Two oil lines at 250 bar and 30 l/min must cross a grapple's endlessly turning joint. You design the inner shaft, which turns with the frame. Datum: the top of the frame's flange, on the axis.

The flange is 25 mm thick here, with a 50 mm bore and four M8 threads on radius 34. Hose fittings with G1/4 hollow bolts, 22 mm over their hexagons, come from underneath. From 12.5 mm up, the drive pinion's teeth reach to 42.8 mm from the axis.

The housing spans heights 68 to 146 with a 40.2 mm bore. Its seals are at 85, 107 and 129, and its oil grooves at 96 and 118. It needs 2 mm of float under an end plate held by an M8 bolt. The seals are pushed on from above and must not be cut. One per grapple, 100 a year.

Seals decide the surface: a 39.95 mm journal in 42CrMo4, turned, ground and hard chromed. It ends at height 148, which gives the housing its float. A tapered nose, 7 mm long, opens the seals as they slide on. The 7 mm cross holes come out in waists 1 mm deep with ramped sides, so no seal passes over a hole's edge.

The foot is 84 mm across and 10 mm thick, under the pinion. Its M8 cap heads reach radius 40.5 and pass the teeth by 2.3 mm. A 49.95 mm spigot centres the shaft and brings the ports flush with the flange's underside.

The two ports sit on opposite sides at radius 12.5, 25 mm apart, so the 22 mm hexagons clear each other. Each long way is 8.5 mm, leaving 2.2 mm of wall at the waist: 25 × 8.5/(2 × 2.2) = 48 MPa. The wider 11.8 mm port drilling runs at full diameter only through spigot and foot, where there is metal around it.

CAD program (CadQuery, mm):

```python
"""Swivel shaft."""

from math import cos, radians, sin
import cadquery as cq


def polar(radius, angle, about=(0, 0)):
    return about[0] + radius * cos(radians(angle)), about[1] + radius * sin(radians(angle))


def revolved(*points):
    """A half section (radius, z) revolved about z."""
    return cq.Workplane("XZ").polyline(points).close().revolve(360, (0, 0, 0), (0, 1, 0))


def run_out(r, z):
    """The corners (radius, z) of the relief between a shoulder at z and a ground journal above it."""
    width, depth = RUN_OUT
    return [(r - depth, z), (r - depth, z + width), (r, z + width)]


def drilled(d, depth, tap=None, tap_depth=0):
    """A blind hole down from z = 0, with its drill point and its thread at the major diameter."""
    mouth = [(tap / 2, 0), (tap / 2, -tap_depth), (d / 2, -tap_depth)] if tap else [(d / 2, 0)]
    return revolved((0, 0), *mouth, (d / 2, -depth), (0, -depth - 0.3 * d))


M8 = (8, 1.25, 6.8)
G14 = (13.157, 1.337, 11.8)
LEAD_IN = 1
RUN_OUT = (3, 0.5)  # width and depth of the relief at a ground shoulder
PIVOT_Z = 358
END_TAP = (19, 24)
FRAME_TOP = 152
FLANGE_T = 25
FLANGE_Z = PIVOT_Z + FRAME_TOP
SWIVEL_D, SWIVEL_PLAY, SWIVEL_SPIGOT_D, SWIVEL_FOOT_D, SWIVEL_FOOT_T = 40, 0.05, 50, 84, 10
SWIVEL_NOSE = (2.5, 7)  # a 20 degree cone that opens the seals
SWIVEL_BOLTS = [polar(34, 45 + 90 * k) for k in range(4)]
OIL_WAY_D, OIL_WAY_R, OIL_WAY_ANGLES, OIL_WAY_STEP = 8.5, 12.5, (300, 120), 32  # the long ways are stepped: each port's core runs on into the foot
PORT_TAP = 13
HOUSING_H = 78
OIL_GROOVES = ((28, 50), 10, 45)
OIL_WAIST = (8, 1, 3)  # width, depth and ramps of the waists in which the shaft's cross holes end, so that no seal passes over an edge
HOUSING_FLOAT = 2
BASE_Z = 603
CYL_PORT_D = 7

HOUSING_Z = BASE_Z - FLANGE_Z - FLANGE_T
SWIVEL_TOP, OIL_Z = HOUSING_Z + HOUSING_H + HOUSING_FLOAT, [HOUSING_Z + z for z in OIL_GROOVES[0]]
SWIVEL_PORTS = [(*polar(OIL_WAY_R, angle), -FLANGE_T) for angle in OIL_WAY_ANGLES]
OIL_OUTLETS = [cq.Plane(origin=(*polar(SWIVEL_D / 2, angle), z), normal=(*polar(1, angle), 0)) for angle, z in zip(OIL_WAY_ANGLES, OIL_Z)]
OIL_WAY_DEPTHS = [FLANGE_T + z + OIL_WAY_D / 2 for z in OIL_Z]


def swivel_profile():
    r, spigot, foot = (SWIVEL_D - SWIVEL_PLAY) / 2, (SWIVEL_SPIGOT_D - SWIVEL_PLAY) / 2, SWIVEL_FOOT_D / 2
    return [(0, -FLANGE_T), (spigot - LEAD_IN, -FLANGE_T), (spigot, LEAD_IN - FLANGE_T), (spigot, 0), (foot, 0), (foot, SWIVEL_FOOT_T), *run_out(r, SWIVEL_FOOT_T),
            *[point for z in OIL_Z for point in oil_waist(z)],
            (r, SWIVEL_TOP - SWIVEL_NOSE[1]), (r - SWIVEL_NOSE[0], SWIVEL_TOP), (0, SWIVEL_TOP)]


def oil_waist(z):
    r, (width, depth, ramp) = (SWIVEL_D - SWIVEL_PLAY) / 2, OIL_WAIST
    return [(r, z - width / 2 - ramp), (r - depth, z - width / 2), (r - depth, z + width / 2), (r, z + width / 2 + ramp)]


shaft = revolved(*swivel_profile())
shaft = shaft.cut(cq.Workplane("XY").pushPoints(SWIVEL_BOLTS).circle(4.5).extrude(SWIVEL_FOOT_T))
for port, outlet, depth in zip(SWIVEL_PORTS, OIL_OUTLETS, OIL_WAY_DEPTHS):
    for way in (drilled(G14[2], OIL_WAY_STEP, G14[0], PORT_TAP), drilled(OIL_WAY_D, depth)):
        shaft = shaft.cut(way.rotate((0, 0, 0), (1, 0, 0), 180).translate(port))
    shaft = shaft.cut(cq.Workplane(outlet).circle(CYL_PORT_D / 2).extrude(OIL_WAY_R - SWIVEL_D / 2))
shaft = shaft.cut(drilled(M8[2], END_TAP[1], M8[0], END_TAP[0]).translate((0, 0, SWIVEL_TOP)))

result = shaft
```
